- Decorative round ear, one on each side of a robot's head; it also hides part of the seam between the head's halves.
- The head is an egg-shaped shell, round in plan, with its largest radius, 137 mm, at the datum level. Its crown is 143 mm above that level and its chin curve runs to 159 mm below.
- The ear's centre lies 9 mm above the datum level, 8 degrees behind the head's side.
- Held by 0.2 mm adhesive tape on the painted shell. No screws, since the head's inside is closed by then.
- Wanted look: a flat-sided ring of about 114 mm with a domed middle.
- Load: own weight, and wiping.
- 400 a year, painted to match the head.

The difficult face is the one nobody sees. The head curves differently upward, downward and round, so a flat rim would touch at a few points and the tape would peel. I cut the rim to the head's own surface, 0.2 mm out for the tape. A resin print makes that fitted edge directly, with a smooth face for paint, and 400 a year is within its reach.

The head is round in plan and the ear sits on its own axis, so the same cap fits both sides.

The rim is 4 mm wide at 114 mm diameter, which gives the tape about 1,400 mm² to hold a light cap. Behind the dome the cap is hollow, with a wall of about 2 mm, to keep it light.

From the rim a bevel leads in to a small step, and the dome rises from there to 162 mm from the head's axis. That is 25 mm proud of the head, enough to read as an ear.

The bottom decides where the bevel starts. The head with its tape reaches 130.3 mm from the head's axis there, so with a bevel from 130 mm the ring would run out to a sharp edge over about 35 degrees. The bevel's outer edge therefore lies 133 mm from the head's axis, which leaves a flat side 2.7 mm high at the lowest point, and more all round.

The part in CadQuery (millimetres):

```python
"""Ear cap. Its axis is +x; its rim follows the head.

The head's axis is x = y = 0, and z counts from the floor: the datum level is z = 1457.
The cap is drawn straight out to the side, and turned 8 degrees back when it is fitted.
"""

import math
import cadquery as cq

HEIGHT = 1600
NECK_Z = 1288
HEAD_R, HEAD_Z, CHIN_H, NECK_R, THROAT_R = 137, 1457, 159, 54, 16
TAPE_T = 0.2
EAR_Z = 1466
EAR_TIP = 162
EAR_D = 114
EAR_RING = 141
EAR_WALL = 2


def solve(function, value, low, high):
    """Where a rising function has that value."""
    for _ in range(26):
        middle = (low + high) / 2
        low, high = (middle, high) if function(middle) < value else (low, middle)
    return middle


def head_line(t, depth=0):
    """Radius and height of the head, t degrees down from its crown."""
    def egg(t):
        c, s = math.cos(math.radians(t)), math.sin(math.radians(t))
        return cq.Vector(HEAD_R * s, HEAD_Z + c * ((HEIGHT - HEAD_Z) * (1 + c) + CHIN_H * (1 - c)) / 2)
    along = (egg(t + 0.1) - egg(t - 0.1)).normalized()
    return egg(t) - cq.Vector(-along.y, along.x) * depth


def head_skin(depth, bottom=NECK_Z):
    """The +x half of the head with its neck, that deep under the skin."""
    chin = solve(lambda t: -head_line(t, -THROAT_R).x, -NECK_R - THROAT_R, 90, 180)
    crown = [(p.x, p.y) for p in (head_line(chin * k / 16, depth) for k in range(17))]
    neck = (NECK_R - depth, head_line(chin, -THROAT_R).y)
    chin_tangent = head_line(chin - 0.1) - head_line(chin + 0.1)
    return (
        cq.Workplane("YZ")
        .moveTo(0, bottom)
        .lineTo(neck[0], bottom)
        .lineTo(*neck)
        .tangentArcPoint(crown[-1], relative=False)
        .spline(crown[-2::-1], tangents=[(chin_tangent.x, chin_tangent.y), (-1, 0)], includeCurrent=True)
        .close()
        .revolve(180, (0, 0), (0, -1))
    )


def dome_middle(tip, x, y):
    """Middle of the arc from (tip, 0) to (x, y), centred on the cap's axis."""
    radius = ((tip - x) ** 2 + y ** 2) / (2 * (tip - x))
    centre = tip - radius
    angle = math.atan2(y, x - centre) / 2
    return centre + radius * math.cos(angle), radius * math.sin(angle)


rim, step = EAR_D / 2, EAR_D / 2 - 8
outer = (EAR_RING + 2, step - 3)
inner = (EAR_RING - 0.5, step - 4)

cap = (
    cq.Workplane("XY", origin=(0, 0, EAR_Z))
    .moveTo(EAR_TIP, 0)
    .threePointArc(dome_middle(EAR_TIP, *outer), outer)
    .lineTo(EAR_RING + 0.5, step - 2)
    .lineTo(EAR_RING, step)
    .lineTo(EAR_RING - 8, rim)
    .lineTo(EAR_RING - 26, rim)
    .lineTo(EAR_RING - 26, rim - 4)
    .lineTo(EAR_RING - 9, rim - 4)
    .lineTo(EAR_RING - 2, step - 3)
    .lineTo(*inner)
    .threePointArc(dome_middle(EAR_TIP - EAR_WALL, *inner), (EAR_TIP - EAR_WALL, 0))
    .close()
    .revolve(360, (0, 0), (1, 0))
)

result = cap.cut(head_skin(-TAPE_T))
```
